Design the back and sides of the connector box on a robot's pedestal. Its front is a removable steel panel, 500 × 260 × 4 mm, held by four M4 screws at ±237 mm across and ±116 mm up from the middle; with sockets and plugs it weighs about 7 kg. Cables up to 12 mm thick leave sockets that reach 10 mm behind the panel, and must turn into a rectangular duct welded to the back, 114 × 74 mm inside, centred 30 mm above the middle. Flat 2 mm sheets, cut to suit, close top and bottom. An M6 earth stud is needed at 150 mm across and 60 mm down. Depth may be up to 160 mm; 25 a year, indoors.

One laser-cut blank of 2 mm DC01 makes back, both sides and two front lips with four straight bends, so only the flat ends need welding. It is 500 mm wide and 256 mm high; the two end sheets bring it to the panel's 260.

The depth is 142 mm. Less the back sheet and the sockets' 10 mm, that leaves 130 mm for the cables to turn. They turn twice, aside and then into the duct, so each bend can have a radius of 65 mm: over five diameters of the thickest, which is enough for flexible cables that lie still.

The lips turn in 20 mm and stiffen the open edge. A 2 mm lip is too thin for a lasting M4 thread, so each screw gets a clinch nut in a reamed 5.4 mm hole. The back has a 114 × 74 mm opening that matches the duct's inside, and a 6.6 mm hole for the earth stud.

The model, in build123d:

```python
"""Box shell."""

import math
from collections import namedtuple
from build123d import *

Hole = namedtuple("Hole", "kind places d depth pitch", defaults=(None,))  # kind: drill, blind drill, tap, tap through, pocket, bore (a fit, with a lead-in), ream, blind ream
Panel = namedtuple("Panel", "rim cutouts flanges", defaults=((), ()))  # a flat of sheet; cutouts are (x, y, d) or outlines
Flange = namedtuple("Flange", "start end angle radius panel")  # bent on to the left of start -> end; a positive angle folds up
PITCH = {3: 0.5, 4: 0.7, 5: 0.8, 6: 1, 8: 1.25, 10: 1.5, 12: 1.75, 16: 2, 20: 2.5}
CLEAR = {3: 3.4, 4: 4.5, 5: 5.5, 6: 6.6, 8: 9, 10: 11, 12: 13.5, 16: 17.5, 20: 22}
WAYS = {"+X": (1, 0, 0), "-X": (-1, 0, 0), "+Y": (0, 1, 0), "-Y": (0, -1, 0), "+Z": (0, 0, 1), "-Z": (0, 0, -1)}
LEAD = 0.5  # lead-in chamfer of bores, spigots and shaft ends
CENTRE = [(0, 0)]


def sin(degrees):
    return math.sin(math.radians(degrees))


def tan(degrees):
    return math.tan(math.radians(degrees))


def corners(x, y, about=(0, 0)):
    return [(about[0] + i * x, about[1] + j * y) for i, j in ((-1, -1), (1, -1), (1, 1), (-1, 1))]


def window(length, width, about=(0, 0), r=0):
    return [(x, y, r) for x, y in corners(length / 2, width / 2, about)]


def on(way, level, points=CENTRE):
    """Planes that face that way, at that level of the axis; the points are on the other two axes, in the order x, y, z."""
    k = "XYZ".index(way[1])
    return [Plane((*p[:k], level, *p[k:]), x_dir=(0, 1, 0) if k == 0 else (1, 0, 0), z_dir=WAYS[way]) for p in points]


CLINCH_NUT = (5.4, 0.9, 7.9, 2)  # M4: shank, its length, body, its height
DUCT, DUCT_Z = (120, 80, 3), 300
BOX_W, BOX_H, BOX_DEPTH, BOX_T, BOX_LIP, BOX_Z = 500, 256, 142, 2, 20, 270
BOX_BEND = 2 * BOX_T
BOX_SCREWS = corners(BOX_W / 2 - 13, BOX_H / 2 - 12)
BOX_LIP_PANEL = Panel(window(BOX_H, BOX_LIP - BOX_BEND, (BOX_H / 2, (BOX_LIP - BOX_BEND) / 2)))
BOX_SIDE = Panel(window(BOX_H, BOX_DEPTH - 2 * BOX_BEND, (BOX_H / 2, BOX_DEPTH / 2 - BOX_BEND)), (),
                 [Flange((0, BOX_DEPTH - 2 * BOX_BEND), (BOX_H, BOX_DEPTH - 2 * BOX_BEND), 90, BOX_T, BOX_LIP_PANEL)])
EARTH_STUD = (150, -60)
BOX_SHELL = Panel(window(BOX_W - 2 * BOX_BEND, BOX_H),
                  [window(DUCT[0] - 2 * DUCT[2], DUCT[1] - 2 * DUCT[2], (0, DUCT_Z - BOX_Z), 4), (*EARTH_STUD, CLEAR[6])],
                  [Flange((s * (BOX_W / 2 - BOX_BEND), s * BOX_H / 2), (s * (BOX_W / 2 - BOX_BEND), -s * BOX_H / 2), 90, BOX_T, BOX_SIDE)
                   for s in (1, -1)])
BOX_HOLES = [Hole("ream", on("+Z", BOX_DEPTH, BOX_SCREWS), CLINCH_NUT[0], BOX_T)]


def outline(points):
    """A face from corners (x, y) or (x, y, radius); a tuple (x, y, d) is a circle."""
    if isinstance(points, tuple):
        return Face(Wire(Edge.make_circle(points[2] / 2, Plane(points[:2]))))
    spots, turns = [Vector(p[0], p[1]) for p in points], []
    for k, (p, spot) in enumerate(zip(points, spots)):
        back, ahead = (spots[k - 1] - spot).normalized(), (spots[(k + 1) % len(spots)] - spot).normalized()
        r, half = (p[2] if len(p) > 2 else 0), back.get_angle(ahead) / 2
        turns.append((spot + back * (r / tan(half)), spot + (back + ahead).normalized() * (r / sin(half) - r),
                      spot + ahead * (r / tan(half))) if r else (spot,))
    edges = []
    for turn, following in zip(turns, turns[1:] + turns[:1]):
        if len(turn) == 3:
            edges.append(Edge.make_three_point_arc(*turn))
        if (following[0] - turn[-1]).length > 1e-6:
            edges.append(Edge.make_line(turn[-1], following[0]))
    face = Face(Wire(edges))
    return face if face.normal_at().Z > 0 else Face(Wire([e.reversed() for e in edges[::-1]]))


def revolved(profile):
    return Solid.revolve(Face(Wire.make_polygon([(r, 0, z) for r, z in profile])), 360, Axis.Z)


def spun(profile, places=(Plane.XY,), mode=Mode.ADD):
    """A closed profile of (radius, z), revolved about each plane's normal."""
    add([p * revolved(profile) for p in places], mode=mode)


def pitch_of(hole):
    return hole.pitch or PITCH[hole.d]


def tap_drill_depth(hole):
    return hole.depth + 2 * pitch_of(hole)


def cut(*holes):
    for hole in holes:
        kind, places, r, depth = hole.kind, hole.places, hole.d / 2, hole.depth
        if kind == "tap":
            core, floor = r - pitch_of(hole) / 2, tap_drill_depth(hole)
            wall = [(r, 0), (r, -depth), (core, -depth), (core, -floor), (0, -floor - core * tan(20))]
        elif kind.startswith("blind"):
            wall = [(r, 0), (r, -depth), (0, -depth - r * tan(20 if kind == "blind ream" else 31))]
        elif kind == "bore":
            wall = [(r + LEAD, 0), (r, -LEAD), (r, -depth), (0, -depth)]
        else:
            wall = [(r, 0), (r, -depth), (0, -depth)]
        spun([(0, 0), *wall], places, Mode.SUBTRACT)


def flange_frame(flange):
    start, end = Vector(flange.start), Vector(flange.end)
    return Plane(start, x_dir=end - start, z_dir=(0, 0, 1)).location


def panel_face(panel):
    return Face(outline(panel.rim).outer_wire(), [outline(c).outer_wire() for c in panel.cutouts])


def beyond(flange, t):
    """Where a flange's own panel lies, once it is bent."""
    level = t + flange.radius if flange.angle > 0 else -flange.radius
    return flange_frame(flange) * Pos(0, 0, level) * Rot(flange.angle, 0, 0) * Pos(0, 0, -level)


def folded(panel, t, place=Location()):
    """Sheet of thickness t: a panel, and on each of its bends the next."""
    add(place * Solid.extrude(panel_face(panel), (0, 0, t)))
    for flange in panel.flanges:
        frame, length = place * flange_frame(flange), math.dist(flange.start, flange.end)
        level = t + flange.radius if flange.angle > 0 else -flange.radius
        section = Face(Wire.make_polygon([(0, 0, 0), (length, 0, 0), (length, 0, t), (0, 0, t)]))
        add(frame * Solid.revolve(section, abs(flange.angle), Axis((0, 0, level), (math.copysign(1, flange.angle), 0, 0))))
        folded(flange.panel, t, place * beyond(flange, t))


panel = BOX_SHELL
t = BOX_T
holes = BOX_HOLES

with BuildPart() as piece:
    folded(panel, t)
    cut(*holes)

result = piece.part
```
